A robot's base stands on a steel floor plate on three feet, each held by an M16 screw on a 500 mm circle. Two of the feet, 433 mm apart, must also be located, so that a base can be exchanged without teaching the robot again. Please design the locating piece.

It sits round the screw. The plate has a flat-bottomed hole of 25 mm, 6 mm deep, and the foot one of 25 mm, 7 mm deep, facing it; the screw passes through the middle of both. The base is lowered onto the pieces by crane. If the screws' friction were lost, the swivel drive's peak of 2,900 N m would push each piece sideways with 6.7 kN. Indoors, dusty. 800 a year.

The screw already takes the middle of the hole, so the locator is a plain sleeve round it. Its outside is 24.96 mm, which leaves 0.04 mm in the 25 mm holes: close enough to repeat a position, loose enough to lower a heavy base onto. It is 12 mm long in 13 mm of depth, so the foot always rests on the plate and never on the sleeve.

The bore of 17 mm clears the M16 screw, which therefore doesn't fight the sleeve for position. The ring that remains has 262 mm², and 6.7 kN shears it at 26 MPa. On the hole's wall, 25 × 5.5 mm, the pressure is 49 MPa. C45 takes both without hardening.

It is turned from bar. All four edges have 0.5 mm chamfers, which lead the foot on and keep burrs out of the joint.

CAD program (CadQuery, mm):

```python
"""Guide sleeve."""

import cadquery as cq

LEAD_IN = 0.5
PLAY = 0.04
SLEEVE_D, SLEEVE_DEPTH = 25, 6

result = (
    cq.Workplane("XY")
    .circle((SLEEVE_D - PLAY) / 2)
    .circle(17 / 2)
    .extrude(2 * SLEEVE_DEPTH)
    .faces("<Z or >Z")
    .edges()
    .chamfer(LEAD_IN)
)
```
